Four flat parts of a prosthetic hand must swing as one about a fixed, ground steel axle of 4.96 mm. Your part joins them at the axle and is their bearing. Heights are from the palm plate's inner face, in mm:

- index finger core, 6.5 to 9.7
- loose spacer, 7.1 bore, 9.7 to 15.4
- finger carrier, 15.4 to 19.9
- gear sector, 19.9 to 21.9
- middle finger core, 21.9 to 25.1

All but the spacer have 7 mm reamed bores. A fixed spacer's face lies at 25.3. The group needs 0.2 mm of play at each end, and the index core must not sink towards the plate.

At a full grip the axle takes 930 N. The swing is 35 degrees, several hundred times a day, with little chance of fresh grease and some sweat. Make it for 1,200 hands a year.

One long bush through all four parts keeps their bores in line and spreads the load over the whole stack. It is 24.9 mm long, from 0.2 mm above the plate to the top of the middle core. On a 5 mm bore the grip presses with 930 / (5 × 24.9) = 7.5 MPa, easy for phosphor bronze on ground steel at this slow swing. Bronze also bears sweat and scarce grease.

The upper 18.6 mm is 7.02 mm across, a light press in the 7 mm bores, and passes freely through the loose spacer. Its wall is 1 mm. The lowest 6.3 mm is a foot of 9 mm diameter: the index core rests on its shoulder, and its end bears on the plate when the fingers are pushed sideways.

The bush is turned and its bore reamed in one chucking, so that bore and seats are concentric. Chamfers of 0.3 mm lead the parts on.

The model, in FreeCAD:

```python
"""Knuckle bush, foot down. Z = 0 is the foot's shoulder, 6.5 above the palm plate's inner face.
FAR_TOP, which is that face, and the heights that end in _Z count from the hand's wrist axis."""

import FreeCAD as App
import Part
from FreeCAD import Vector

PRESS = 0.02  # on a shaft that is pressed in
SIDE_PLAY = 0.2  # on each side of a stack of plates
LEAD_IN = 0.3
FAR_TOP = -21.5
AXLE_D = 5
BUSH_D = 7
SLEEVE_D = 9
CORE = 3.2
CARRIER = 4.5
WEB = 2
HUB_SPACER = 5.7
INDEX_Z = -15
CARRIER_Z = INDEX_Z + CORE + HUB_SPACER
WEB_Z = CARRIER_Z + CARRIER
MIDDLE_Z = WEB_Z + WEB


def stepped(start, *steps, edge, bore=False):
    """One side of a turned piece as (radius, z), from steps (diameter, z at its end), with both ends chamfered."""
    points, z = [], start
    for diameter, end in steps:
        points += [(diameter / 2, z), (diameter / 2, end)]
        z = end
    (r0, z0), (r1, z1), inward = points[0], points[-1], edge if bore else -edge
    return [(r0 + inward, z0), (r0, z0 + edge), *points[1:-1], (r1, z1 - edge), (r1 + inward, z1)]


def turned(outside, inside):
    points = [Vector(r, 0, z) for r, z in outside + inside[::-1]]
    half_section = Part.Face(Part.makePolygon(points + points[:1]))
    return half_section.revolve(Vector(0, 0, 0), Vector(0, 0, 1), 360)


FOOT_HEIGHT = INDEX_Z - FAR_TOP - SIDE_PLAY
KNUCKLE_BUSH = (stepped(-FOOT_HEIGHT, (SLEEVE_D, 0), (BUSH_D + PRESS, MIDDLE_Z + CORE - INDEX_Z), edge=LEAD_IN),
                stepped(-FOOT_HEIGHT, (AXLE_D, MIDDLE_Z + CORE - INDEX_Z), edge=LEAD_IN, bore=True))

result = turned(*KNUCKLE_BUSH)
Part.show(result)
```
